Needed: a holder for a drone's radio receiver and, when fitted, its T-shaped aerial, at the tail. Datum: the tail post's axis at the level of the duct's top; y forward, z up.
- The post is 3.5 mm across and runs up to the frame plate's underside at z = 10.5.
- Two duct lips of 30 mm radius, centred at (±32.5, 13.5), leave 5 mm between them.
- A bridge runs between the ducts, 1.2 mm behind the post's axis, its top at z = -2.4. A 4.8 mm boss round the post reaches z = 0.
- Receiver: 2.6 x 10.5 x 18 mm. Four thin wires leave its top, forward, at z = 5.4 or higher.
- The video aerial's cable comes down through the plate about 15 mm ahead of the post, and goes on forward.
- Aerial: ends up to 4.8 mm thick, lying crosswise about 15 mm behind the post.
- The floor is at z = -20.
- No separate fasteners; it must not turn or rattle, and must shed water and grit.
- 1,000 a year.

With no fasteners allowed, the part has to hold on by stretching, so it is moulded in TPU. A collar with a 3.4 mm bore is pushed over the 3.5 mm post. Two arms reach back over the bridge and lie between the duct lips with 0.25 mm to spare, so the holder can't turn.

The receiver stands on edge, because only 5 mm is free between the ducts. Its sleeve is 4.7 mm wide, with walls of 1.2 mm at the floor and 1 mm at the top. That leaves a room of 2.5 mm at mid-height, which grips the 2.6 mm receiver. The sleeve reaches up to the plate while the collar rests on the duct, so the part can't move up or down. A notch at the top front lets out the wires and the video aerial's cable, and a 1.5 x 6 mm slot in the floor drains it.

TPU clings to a core 23.7 mm deep, and straight sides would give it no release. The room therefore tapers by about half a degree a side, from 2.3 x 10.3 mm at the floor to 2.7 x 10.7 mm at the top. It is narrower than the receiver's 2.6 mm up to 17.8 mm above the floor, so it grips the receiver over nearly all its height. Between the duct lips the sleeve swells to 4.8 mm, which still clears their 5 mm.

Two ears, 3.5 mm thick with 4.8 mm eyes, bend aside to take the aerial's ends.

The model, in CadQuery:

```python
"""Receiver holder. The origin lies on the floor, 46 mm ahead of the tail post's axis and 20 mm below the duct's top."""

import cadquery as cq

MOTOR_OFFSET = 32.5  # 92 mm motor diagonal
DUCT_TOP = 20
POST_FREE = 10.5
PLATE_Z = DUCT_TOP + POST_FREE
TAIL_Y = -46
MOTORS = [(MOTOR_OFFSET * sx, MOTOR_OFFSET * sy) for sx, sy in ((1, -1), (1, 1), (-1, 1), (-1, -1))]
LIP_R = 30
BOSS_D = 4.8
TAIL_NOTCH_Z = 17.6
COLLAR_D, COLLAR_BORE, COLLAR_H = 6.6, 3.4, 3  # the collar is stretched over the tail post
EAR_X, EAR_T, EAR_Y, EAR_DEPTH, EAR_H, EAR_HOLE, EAR_R = 10.3, 3.5, -60.5, 8, 11.4, 4.8, 1.8
HOLDER_ARM = [(0, -43), (3.5, -43.4), (13.8, -56.5), (13.8, -58), (10.3, -58), (2.4, -48.2), (0, -48.2)]
SLEEVE_W, SLEEVE_FROM, SLEEVE_TO, SLEEVE_Z, SLEEVE_WALL, SLEEVE_FLOOR = 4.7, -43.3, -30.6, 5.8, 1.1, 1
GUIDE_D, GUIDE_AT = 1.6, (2.5, -49)
SLEEVE_DRAIN = (1.5, 6)
SLEEVE_TAPER = 0.2  # how far each side of the receiver's room leans out from floor to top, about half a degree
PLAY = 0.25
BOARD_Z = 25.4
EYE_Z = DUCT_TOP + COLLAR_H - EAR_H + EAR_DEPTH / 2


def sleeve_room():
    """The receiver's room in its sleeve, with the notch for its wires and the drain under it."""
    width, length, middle = SLEEVE_W - 2 * SLEEVE_WALL, SLEEVE_TO - SLEEVE_FROM - 2 * SLEEVE_WALL, (SLEEVE_TO + SLEEVE_FROM) / 2
    # Narrower at the floor and wider at the top, so that the mould's core comes out
    room = (
        cq.Workplane("XY", origin=(0, middle, SLEEVE_Z + SLEEVE_FLOOR))
        .rect(width - SLEEVE_TAPER, length - SLEEVE_TAPER)
        .workplane(offset=PLATE_Z - SLEEVE_Z - SLEEVE_FLOOR)
        .rect(width + SLEEVE_TAPER, length + SLEEVE_TAPER)
        .loft()
    )
    drain = cq.Workplane("XY", origin=(0, middle, SLEEVE_Z)).rect(*SLEEVE_DRAIN).extrude(PLATE_Z - SLEEVE_Z)
    notch = cq.Workplane("XY", origin=(0, SLEEVE_TO, BOARD_Z)).rect(width, 4 * SLEEVE_WALL).extrude(PLATE_Z - BOARD_Z)
    return room.union(drain).union(notch)


top = DUCT_TOP + COLLAR_H

# Two arms reach over the tail bridge; lying between the lips, they keep the holder from turning
holder = (
    cq.Workplane("XY", origin=(0, 0, TAIL_NOTCH_Z + PLAY))
    .polyline(HOLDER_ARM)
    .mirrorY()
    .extrude(top - TAIL_NOTCH_Z - PLAY)
)
for x, y in MOTORS:
    holder = holder.cut(cq.Workplane("XY", origin=(x, y, 0)).circle(LIP_R + PLAY).extrude(DUCT_TOP))
holder = holder.cut(
    cq.Workplane("XY", origin=(0, TAIL_Y, 0)).rect(BOSS_D + 2 * PLAY, 2 * COLLAR_D).extrude(DUCT_TOP)
)
holder = holder.union(cq.Workplane("XY", origin=(0, TAIL_Y, DUCT_TOP)).circle(COLLAR_D / 2).extrude(COLLAR_H))
holder = holder.union(cq.Workplane("XY", origin=(*GUIDE_AT, DUCT_TOP)).circle(GUIDE_D / 2).extrude(COLLAR_H))

# Ears that bend aside to take a T antenna
ear = (
    cq.Workplane("YZ", origin=(EAR_X, EAR_Y, top - EAR_H / 2))
    .rect(EAR_DEPTH, EAR_H)
    .extrude(EAR_T)
    .edges("|X and <Z")
    .fillet(EAR_R)
    .cut(cq.Workplane("YZ", origin=(EAR_X, EAR_Y, EYE_Z)).circle(EAR_HOLE / 2).extrude(EAR_T))
)
holder = holder.union(ear).union(ear.mirror("YZ"))

# Upright sleeve that grips the receiver, between the rear ducts; it bears on the plate, as the collar does on the duct
sleeve = (
    cq.Workplane("XY", origin=(0, (SLEEVE_TO + SLEEVE_FROM) / 2, SLEEVE_Z))
    .rect(SLEEVE_W, SLEEVE_TO - SLEEVE_FROM)
    .extrude(PLATE_Z - SLEEVE_Z)
)
holder = holder.union(sleeve).cut(sleeve_room())
holder = holder.cut(cq.Workplane("XY", origin=(0, TAIL_Y, DUCT_TOP)).circle(COLLAR_BORE / 2).extrude(COLLAR_H))

result = holder
```
